- Keeps dust out of a robot hand where its thumb leaves the palm.
- Motion: the thumb swings 90° about an upright axis, then bends 35° about a cross axis 8.5 mm further out. It leaves the palm sloping up at 32°.
- Thumb end: a painted metal shell, about 20 × 20 mm with full corners. Measured along the thumb from the bending axis, it has a 0.4 mm step down at 41 mm.
- Palm end: an opening up to 44 mm high in the palm shell. The opening's rear edge is the back cover, 1.5 mm thick, which must come off for service without cutting anything. Holes may be drilled in it.
- Resistance: at most 2 N, felt at the thumb tip 83 mm from the upright axis.
- Annual need: 600.

Two turning axes in one opening call for a bellows, and chloroprene pressed round a core gives one in a single piece that can be stripped off.

The wall is 0.8 mm, rising to 1 mm in front. Thin rubber keeps the resistance low; I estimate 1.5 N at full swing, to be tested. Six folds run round the boot. They are 1.3 mm deep in front and up to 4.3 mm at the back, because the back is drawn out when the thumb crosses the palm. Full swing just pulls them flat.

At the thumb, a cuff 2.5 mm long is moulded 0.3 mm under size and grips behind the step. At the palm, a flat collar 3 mm wide is bonded to the shell only. Four studs with pointed 3.8 mm heads button through the back cover, so the cover pulls off and goes back on.

CAD program (build123d, mm):

```python
"""Thumb boot. A smooth sleeve whose bead grips behind the thumb's shoulder, the folds, and a collar that lies flat on the palm.

Built in the hand's frame: the origin lies on the wrist's axis, z points toward the fingertips, and the palm faces -y.
The thumb's upright axis stands at x = -15, y = -19.5; its bending axis lies at z = 57.
"""

import cmath
import functools
import math
from bisect import bisect
from itertools import accumulate, pairwise
from typing import NamedTuple
from build123d import *

def polar(radius, degrees):
    return cmath.rect(radius, math.radians(degrees))


def xz(point):
    return point.real, point.imag


SCREW_D = 4
SCREW_LEAD = 0.7
NOSE_D = 9
ROOT_X, ROOT_Y, ROOT_Z, AZIMUTH, SLOPE = -15, -19.5, 57, 24, 32
PIVOT_U = 8.5
THUMB_ROWS = [(5, -10.8, 10.8, -5.6, 16.1, 3.4, 5.5), (30, -10.3, 10.3, -5, 15.7, 3.3, 5.5), (64, -9.7, 9.7, -4.2, 15, 3.2, 5.5)]
CUFF_X, CUFF_STEP = 41, 0.4  # under the boot the shell is thicker, and ends in a shoulder for the bead of the cuff
PALM_W = 83
PARTING = -3
WALL = 1.5
PALM_ROWS = [(z, x0, x1, y0, y1, n, PARTING) for z, x0, x1, y0, y1, n in [
    (26, -20.5, 21, -21, 22, (2.2, 2)), (32, -26.5, 24.5, -21, 22.5, (2.5, 2.1)), (40, -32, 30, -20, 22.5, (3.2, 2.3)),
    (50, -36, 35, -18.5, 22.3, (4, 2.6)), (62, -39, 38.7, -17, 22, (4.2, 2.9)), (76, -40.8, 40.8, -16.5, 21.6, (4.4, 3.1)),
    (88, -PALM_W / 2, PALM_W / 2, -16.5, 21.2, (4.5, 3.3)), (100, -PALM_W / 2, PALM_W / 2, -16, 20.6, (4.6, 3.6)),
    (107, -41.4, 41.4, -13.5, 20.2, (5, 3.9)), (114, -41.2, 41.2, -10, 19.6, (5.4, 4)), (124, -40.8, 40.8, -9, 18.6, (5.5, 4))]]
BOOT_LINES = [(31.5, 0, -8, 82, -3, -3, 0.95, 2.5), (30, 0, 1, 83, -2, 4, 0.82, 1.9), (30, 0.5, 9.5, 79.5, 0, 19, 0.68, 1.5),
              (30, 1, 11.5, 62, 1, 16, 0.66, 1.3), (29, 2, 12, 46, 0, 15, 0.68, 1.4), (28, 3.5, 8, 36, 1, 9, 0.82, 1.8),
              (28, 3.5, -1, 35.5, -1, 3, 0.95, 2.6), (31, 2.5, -13, 38, -1, 3, 0.95, 3.6), (34, 1, -24.5, 42, 2, 4, 0.95, 4.2),
              (35, 0, -29.5, 58, 2, 4, 0.95, 4.3), (36, 0, -30.5, 75, 0, 2, 0.97, 4.2), (34, 0, -22, 81, -2, -1, 0.97, 3.3)]
BOOT_WAY = polar(1, 225)  # the way in which it leaves the palm, in x and y
BOOT_FOLDS, BOOT_WALL, BOOT_FRONT_WALL = 6, 0.8, 1
CUFF_L, CUFF_T, CUFF_GRIP, BOOT_COLLAR_W, BOOT_COLLAR_T = 2.5, 1.2, 0.3, 3, 1.9
STUD_LINES, STUD_D, STUD_HEAD_D, STUD_HEAD_H, STUD_HOLE_D = range(24, 32, 2), 2.4, 3.8, 1.4, 2.5
HAND = Plane((0, 0, 0), (0, 0, 1), (0, 1, 0))
ROOT = Pos(ROOT_X, ROOT_Y, ROOT_Z) * Rot(0, 0, 180 + AZIMUTH)
OPEN_THUMB = ROOT * Pos(PIVOT_U) * Rot(0, -SLOPE, 0) * Rot(180, 0, 0)
PITCHES = {1.6: 0.35, 2: 0.4, 2.5: 0.45, 3: 0.5, SCREW_D: SCREW_LEAD, 7: 0.5, NOSE_D: 0.5}


def section(x, y0, y1, z0, z1, n, mid, slope, side):
    """The outline across X at x: y0 to y1 wide at height mid, z0 to z1 high. n: 2 an ellipse, 3 full; (above, below) if they differ."""
    y, half, edges = (y0 + y1) / 2, (y1 - y0) / 2, []
    for high, power in zip((z1 - mid, z0 - mid), n if isinstance(n, tuple) else (n, n)):
        lean = min(slope * abs(high), 0.6 * half)
        turns = [k * math.pi / 400 for k in range(401)]
        rise = [abs(math.sin(t)) ** (2 / power) if 0 < k < 400 else 0 for k, t in enumerate(turns)]
        fine = [Vector(x, y + (half - lean * r) * math.copysign(abs(math.cos(t)) ** (2 / power), math.cos(t)), mid + high * r)
                for t, r in zip(turns, rise)]
        run = [0, *accumulate((b - a).length for a, b in zip(fine, fine[1:]))]
        spots = [(bisect(run, s := run[-1] * k / 12) - 1, s) for k in range(1, 12)]
        points = [fine[0], *(fine[i] + (fine[i + 1] - fine[i]) * ((s - run[i]) / (run[i + 1] - run[i])) for i, s in spots), fine[-1]]
        ways = [Vector(0, -lean, way * high).normalized() * (run[-1] / 12) for way in (1, -1)]
        edges.append(Edge.make_spline(points, ways, parameters=list(range(13)), scale=False))
    return Wire([edges[side < 0], Edge.make_line((x, y0, mid), (x, y1, mid))] if side else edges)


def domed(row, depth):
    """Rows that close the last row as a dome."""
    x, y0, y1, z0, z1, n, mid = row
    return [(x - depth * (1 - math.sqrt(1 - f * f)), y0 * f, y1 * f, mid + (z0 - mid) * f, mid + (z1 - mid) * f, n, mid)
            for f in (1, 0.99, 0.97, 0.93, 0.87, 0.8, 0.7, 0.6, 0.5, 0.4, 0.3, 0.2, 0.12)]


def even(rows):
    """Rows at even steps, on curves that pass through the given ones and never overshoot them."""
    flat = [(*r[:5], *(r[5] if isinstance(r[5], tuple) else (r[5], r[5])), r[6]) for r in rows]
    steps = [math.hypot(b[0] - a[0], max(abs(v - u) for u, v in zip(a[1:5], b[1:5]))) for a, b in zip(flat, flat[1:])]
    rates = [[(v - u) / h for u, v in zip(a, b)] for a, b, h in zip(flat, flat[1:], steps)]
    slopes = [rates[0], *([2 * p * q / (p + q) if p * q > 0 else 0 for p, q in zip(a, b)] for a, b in zip(rates, rates[1:])), rates[-1]]
    out, count = [], 24 if len(rows) > 4 else 8
    for i in range(count):
        s, k = i * sum(steps) / (count - 1), 0
        while k < len(steps) - 1 and s > steps[k]:
            s, k = s - steps[k], k + 1
        t, h = s / steps[k], steps[k]
        r = [(1 + 2 * t) * (1 - t) ** 2 * a + t * (1 - t) ** 2 * h * p + t * t * (3 - 2 * t) * b + t * t * (t - 1) * h * q
             for a, b, p, q in zip(flat[k], flat[k + 1], slopes[k], slopes[k + 1])]
        out.append((*r[:5], (r[5], r[6]), r[7]))
    return out


def laid(rows, wall=0.0, dome=0.0):
    """The rows of a body, moved in by wall and closed by a dome."""
    if wall:
        near = [(rows[max(k - 1, 0)], rows[min(k + 1, len(rows) - 1)]) for k in range(len(rows))]
        rows = [(r[0], *(r[i] + wall * math.hypot(1, (b[i] - a[i]) / (b[0] - a[0])) * (1 if i % 2 else -1) for i in range(1, 5)), *r[5:])
                for r, (a, b) in zip(rows, near)]
    return even(rows[:-1] + domed((rows[-1][0] - wall, *rows[-1][1:]), dome - wall) if dome else rows)


def body(rows, wall=0.0, dome=0.0, draft=1.5, at=Plane.XY):
    """A smooth solid along X through rows (x, y0, y1, z0, z1, n, mid); with wall, the room inside it."""
    rows = laid(rows, wall, dome)
    near = [(rows[max(k - 1, 0)], rows[min(k + 1, len(rows) - 1)]) for k in range(len(rows))]
    steep = [min(math.hypot(1, max(abs(b[1] - a[1]), abs(b[2] - a[2])) / (b[0] - a[0])), 4) for a, b in near]
    return Solid.make_loft([at * section(*r, math.tan(math.radians(draft)) * s, 0) for r, s in zip(rows, steep)])


def turned(profile, axis="Z"):
    """A turned body from its corners (radius, height)."""
    points = [(r, 0, h) if axis == "Z" else (h, 0, r) for r, h in profile]
    return Solid.revolve(Face(Wire.make_polygon(points)), 360, getattr(Axis, axis))


class Bore(NamedTuple):
    """A hole from its mouth inward.

    kind: drill, flat (bottom), ream or tap. sink: diameter of its 90 degree mouth. core: tap drill beyond the thread.
    """
    at: tuple
    along: tuple
    d: float
    depth: float
    kind: str = "drill"
    sink: float = 0
    core: float = 0

    def solid(self):
        r, lead, root = self.d / 2, max(self.sink - self.d, 0) / 2, (self.d - PITCHES.get(self.d, 0)) / 2
        mouth = [(r + lead, -0.6), (r + lead, 0), (r, lead)] if lead else [(r, -0.6)]
        floor = [(root, self.depth), (root, self.depth + self.core)] if self.core else []
        return Plane(self.at, z_dir=self.along) * turned([(0, -0.6), *mouth, (r, self.depth), *floor, (0, self.depth + self.core)])


@functools.cache
def palm(wall=0.0):
    """The palm inside its covers' outer faces; with wall, moved in by that much."""
    return body(PALM_ROWS, wall, at=HAND)


def stud_holes():
    """Square to the cover, under the middle of the boot's collar."""
    hits = palm_hits(BOOT_COLLAR_W / 2)
    return [Bore(tuple(hits[k][0]), tuple(-hits[k][1]), STUD_HOLE_D, WALL + 0.5) for k in STUD_LINES]


BOOT_STEPS = 3  # points on a ring, from one of BOOT_LINES to the next
BOOT_PLANE = Plane((0, 0, 0), (*xz(BOOT_WAY * 1j), 0), (*xz(BOOT_WAY), 0))


def boot_lines():
    """BOOT_LINES and the lines between them, each with its angle round the thumb."""
    count, lines = len(BOOT_LINES), []
    for k in range(count * BOOT_STEPS):
        t, near = k % BOOT_STEPS / BOOT_STEPS, [BOOT_LINES[(k // BOOT_STEPS + i) % count] for i in (-1, 0, 1, 2)]
        lines.append([360 * k / count / BOOT_STEPS, *(b + t * (c - a + t * (2 * a - 5 * b + 4 * c - d + t * (3 * (b - c) + d - a))) / 2
                                                      for a, b, c, d in zip(*near))])
    return lines


def round_thumb(x, turn, out):
    """A point that stands out from the thumb's shell at x, so far round from its pad's side toward the front."""
    a, b = THUMB_ROWS[:2] if x < THUMB_ROWS[1][0] else THUMB_ROWS[1:]
    _, _, half, low, high, n, mid = (u + (v - u) * (x - a[0]) / (b[0] - a[0]) for u, v in zip(a, b))
    way = polar(1, turn)
    r = ((abs(way.imag) / (half + out)) ** n + (abs(way.real) / (out + (mid - low if way.real > 0 else high - mid))) ** n) ** (-1 / n)
    return (OPEN_THUMB * Pos(x, -r * way.imag, mid - r * way.real)).position


def boot_outline(out):
    """Where the folds end on the palm, seen against BOOT_WAY and widened by out."""
    spots = [complex(a, z) for _, _, _, a, z, *_ in boot_lines()]
    return [xz(p + 1j * cmath.rect(out, cmath.phase(spots[(k + 1) % len(spots)] - spots[k - 1]))) for k, p in enumerate(spots)]


@functools.cache
def palm_hits(out):
    """That outline on the palm, with the palm's normals."""
    return [palm().find_intersection_points(Axis(BOOT_PLANE.from_local_coords((*at, 80)), -BOOT_PLANE.z_dir))[0] for at in boot_outline(out)]


def on_palm(out, high=0.0):
    """Its points, or those so high above them."""
    return [point + BOOT_PLANE.z_dir * (high / normal.dot(BOOT_PLANE.z_dir)) for point, normal in palm_hits(out)]


def normals(rings):
    """The outward normals of the surface through rings of points."""
    def along(i, k):
        return sum(((b[k] - a[k]).normalized() for a, b in pairwise(rings[max(i - 1, 0):i + 2])), Vector())

    return [[(ring[(k + 1) % len(ring)] - ring[k - 1]).cross(along(i, k)).normalized() for k in range(len(ring))] for i, ring in enumerate(rings)]


def fold_points(pitch, depth):
    """One fold, from trough to trough, as length + j height: round trough, straight flank, round crest and down again."""
    r = 0.24 * pitch
    between = complex(pitch / 2, depth - 2 * r)
    flank = cmath.phase(between) + math.asin(2 * r / abs(between))
    trough = [1j * (r - cmath.rect(r, flank * k / 2)) for k in range(3)]
    rise = [*trough, *(complex(pitch / 2, depth) - point for point in trough[::-1])]
    return [*rise, *(pitch - point.conjugate() for point in rise[-2:0:-1])]


@functools.cache
def boot_folds():
    """Rings on the middle of the wall: the folds, which stand out from a smooth line, and the plain skirt that follows it to the palm."""
    lines, heights = [], []
    for (turn, x, flare, _, _, near, far, share, depth), foot in zip(boot_lines(), on_palm(0, BOOT_COLLAR_T + 0.3)):
        start = round_thumb(x, turn, CUFF_STEP + CUFF_T - BOOT_WALL / 2 + flare)
        out = (round_thumb(x, turn, 9) - start).normalized()
        line = Edge.make_bezier(start, (2 * start + foot) / 3 + out * near, (start + 2 * foot) / 3 + out * far, foot)
        pitch = share * line.length / BOOT_FOLDS
        wave = [n * pitch + point for n in range(BOOT_FOLDS) for point in fold_points(pitch, depth)]
        wave += [complex(line.length * (share + (1 - share) * k / 3)) for k in range(4)]
        lines.append([(line @ (p.real / line.length), line % (p.real / line.length)) for p in wave])
        heights.append([p.imag for p in wave])
    rings = [*zip(*lines)]
    return [[point + way.cross(ring[k - 1][0] - ring[(k + 1) % len(ring)][0]).normalized() * heights[k][i] for k, (point, way) in enumerate(ring)]
            for i, ring in enumerate(rings)]


def boot_wall(side):
    """The boot's outside (1) or inside (-1) from the cuff to the collar, as runs of rings."""
    middle, lines = boot_folds(), boot_lines()
    walls = [BOOT_WALL + (BOOT_FRONT_WALL - BOOT_WALL) * max(polar(1, line[0]).imag, 0) for line in lines]
    rings = [[p + n * (side * wall / 2) for p, n, wall in zip(*pair, walls)] for pair in zip(middle, normals(middle))]
    rings[0] = [round_thumb(x, turn, CUFF_STEP + CUFF_T + flare + (side * wall - BOOT_WALL) / 2) for (turn, x, flare, *_), wall in zip(lines, walls)]
    sleeve = [(CUFF_X + CUFF_L, CUFF_STEP + CUFF_T)] if side > 0 else [(CUFF_X + CUFF_L, -CUFF_GRIP), (CUFF_X, -CUFF_GRIP), (CUFF_X, CUFF_STEP)]
    cuff = [[round_thumb(x, line[0], out) for line in lines] for x, out in sleeve]
    collar = [on_palm(BOOT_COLLAR_W, BOOT_COLLAR_T), on_palm(BOOT_COLLAR_W)] if side > 0 else [on_palm(-BOOT_WALL), on_palm(BOOT_COLLAR_W)]
    ends = [0, *(i for i in range(10 * BOOT_FOLDS) if i % 5 in (2, 3)), 10 * BOOT_FOLDS, len(rings) - 1]
    return [*pairwise([*cuff, rings[0]]), *(rings[a:b + 1] for a, b in pairwise(ends)), *pairwise([rings[-1], *collar])]


def closed(points):
    return Wire([Edge.make_spline(points, periodic=True, parameters=list(range(len(points) + 1)))])


def skin(runs):
    return [face for run in runs for face in Shell.make_loft([closed(ring) for ring in run]).faces()]


def boot_studs():
    """Each has a pointed head, which is pushed through the back cover and catches behind it."""
    stud = turned([(0, -0.8), (STUD_D / 2, -0.8), (STUD_D / 2, WALL), (STUD_HEAD_D / 2, WALL + 0.1), (STUD_HEAD_D / 2, WALL + 0.4),
                   (STUD_D / 3, WALL + STUD_HEAD_H), (0, WALL + STUD_HEAD_H)])
    return [Plane(hole.at, z_dir=hole.along) * stud for hole in stud_holes()]


outside, inside = boot_wall(1), boot_wall(-1)
with BuildPart() as boot:
    add(Solid(Shell(skin([*outside, *inside, (outside[0][0], inside[0][0])]))).fix())
    add(boot_studs())

result = boot.part
```
